One motor in a robot's elbow drives the last wrist axis through a long shaft, which runs inside a second, hollow shaft. This note is about the inner one; we build 1,500 a year.

Lengths are from the elbow axis. A belt pulley with a D-shaped 8 mm bore, its flat 0.5 deep, sits at 75 to 86 and is locked by set screws. Two small ball bearings, 8 × 12 × 3.5, stand in the hollow shaft's ends, at 88 and 492. Between them the hollow shaft's bore is 10. A bevel gear with a 7.98 bore is pressed on from 496 to 507.

The shaft turns at up to 3,950 rpm and may see 1.9 N m when the motor peaks. A 50:1 reducer follows it. Everything is threaded on from the ends.

Speed matters more than torque here. Between bearings 404 mm apart, an 8 mm steel shaft starts to whip at π² / 0.404² × 5,172 × 0.002 = 625 rad/s, or 5,970 rpm. That is half as fast again as it will run. A 6 mm shaft would whip at about 4,480 rpm, too near 3,950. Torque is light work: 1.9 N m gives 19 MPa.

The shaft is 432 mm long and has one diameter, 8.005 mm, from end to end. The bearings get a light press and the gear a firmer one, and there is no shoulder to stop the shaft from being threaded through. It also keeps 1 mm clear of the hollow shaft all round.

I use drawn 42CrMo4 bar, chamfered by 0.4 mm at both ends on the lathe and ground all along. The only other feature is the pulley's flat, 0.5 mm deep and 11 mm long, milled at the elbow end.

The model, in CadQuery:

```python
"""Inner drive shaft."""

from math import cos, radians
import cadquery as cq

FOREARM = 600
MINIATURE_FIT = 0.005
FLAT = 0.5  # depth of the flat that drives a pulley
DRIVE_BELT = (3, 32, 75, 9)
BELT_6_X = 75
INNER_SHAFT = 8
CROSS = -84
SMALL_BEVEL = (1.25, 18, 5, 13, 20)

APEX = FOREARM + CROSS  # of the bevel gears at the ends of the drive shafts

pulley_width = DRIVE_BELT[3] + 2


def bevel_front(bevel):
    module, teeth, face, _, _ = bevel
    return round(module * (teeth / 2 + 1) - face * cos(radians(45)))


end = APEX - bevel_front(SMALL_BEVEL)

shaft = (
    cq.Workplane("XY", origin=(0, 0, BELT_6_X))
    .circle((INNER_SHAFT + MINIATURE_FIT) / 2)
    .extrude(end - BELT_6_X)
    .faces("<Z or >Z")
    .edges()
    .chamfer(0.4)
)

# The flat of a shaft's end, on +x.
flat = cq.Workplane("XY", origin=(INNER_SHAFT / 2 - FLAT, 0, BELT_6_X - 12)).box(
    FLAT + 1, 40, pulley_width + 12, centered=(False, True, False)
)

result = shaft.cut(flat)
```
